The steel jaws of a robot's gripper need a grippy facing. Each jaw face is 28 mm wide and 68 mm long. A 28 mm wide groove crosses it at mid-length and an 8 mm groove runs along its middle, both for round objects, so four flat lands of 10 × 20 mm remain, one at each corner. Two jaws press on the object with 250 N each and must hold 10 kg between them by friction, on metal that may be wet or oily. The facing must leave the grooves free and be replaceable when it is torn or contaminated. With eight in each gripper, 80 a year are needed, plus spares.

Holding 98 N between two jaws at 250 N takes a friction coefficient of 98 / 500 = 0.2. Bare steel on oily steel may not reach that; rubber leaves a margin on dry metal, but its grip on wet or oily metal is to be tested. Nitrile rubber is chosen because it stands oil.

Each pad covers one land exactly, 10 × 20 mm, so the grooves stay open. The pressure is 250 / 4 / 200 = 0.31 MPa, and the item's weight shears each pad with only 12 N, or 0.06 MPa. A hardness of 70 Shore A bears that without creeping sideways. At 2 mm the rubber still gives a little on an uneven surface but doesn't let the object rock.

The pads are laser-cut from sheet, so 80 a year need no mould or punch. Corners are rounded to 1 mm, since a sharp corner is where a glued pad starts to peel. They are plain and identical, so a spare fits any land.

The model, in CadQuery:

```python
"""Jaw pad."""

import cadquery as cq

TIP_L = 480
JAW_W = 28
JAW_Z = 412
PAD_T = 2
CROSS_VEE, LONG_VEE = (28, 5), (8, 4)  # width and depth of the jaws' grooves for round loads
PAD = ((JAW_W - LONG_VEE[0]) / 2, (TIP_L - JAW_Z - CROSS_VEE[0]) / 2)

# oil-resistant rubber, 70 Shore A
result = cq.Workplane("XY").rect(*PAD).extrude(PAD_T).edges("|Z").fillet(1)
```
